- Joins a pull-off knob to the drive screw of a lab jack.
- Datum: the knob's inner end face. Into the knob there is a hexagon socket, 4.81 mm across flats and 7 mm deep, where the bit stays for good. The socket's 4.9 mm pilot hole runs on to a depth of 9 mm.
- The screw's socket has the same hexagon and also takes a 3/16 inch key. A magnet's face lies 6.5 mm inside its mouth.
- The magnet must hold the knob on through this bit, with the knob's face just clear of the screw.
- Torque: 1 N m in use, 3 N m from a hard hand.
- Plugged in and out by feel; wiped with ethanol.
- 1,500 a year.

Two demands settle the material. The magnet must attract the bit, which rules out 303 and similar stainless grades. And 3 N m on a 4.76 mm hexagon is 3,000 / (0.188 x 4.76³) = 148 MPa in shear, about where soft 303 would start to yield anyway. 17-4PH is magnetic, much stronger and stands ethanol.

The form is standard hexagon bar, sawn to 13.7 mm. Seven millimetres fill the knob's socket and 6.7 mm stand out. That is 0.2 mm more than the depth to the magnet, so the bit lands on the magnet before the knob touches the screw, and the full pull is used.

The knob's socket does not set this length by itself. Pushed home, the bit's chamfered end sinks about 0.5 mm into the pilot hole; only 6.2 mm would then stand out, and the knob would meet the screw with the bit still 0.3 mm short of the magnet. So the bit is fixed with retaining compound, and a gauge holds it at 6.7 mm out until the compound has cured.

Both ends are turned with a 0.8 mm chamfer, which helps the bit find the socket.

The part in build123d (millimetres):

```python
"""Hex bit."""

from math import sqrt
from build123d import *

HEX = 4.76
BIT_IN, BIT_OUT, BIT_CHAMFER = 7, 6.7, 0.8  # in the knob, and out of it: the bit lands on the magnet before the hub meets the screw
UP = (Align.CENTER, Align.CENTER, Align.MIN)

with BuildPart() as bit:
    with Locations((0, 0, -BIT_IN)):
        Cylinder(HEX / sqrt(3), BIT_IN + BIT_OUT, align=UP)
    chamfer(bit.edges().filter_by(GeomType.CIRCLE), BIT_CHAMFER)
    with BuildSketch():
        RegularPolygon(HEX / 2, 6, major_radius=False)
    extrude(amount=BIT_IN, both=True, mode=Mode.INTERSECT)

result = bit.part
```
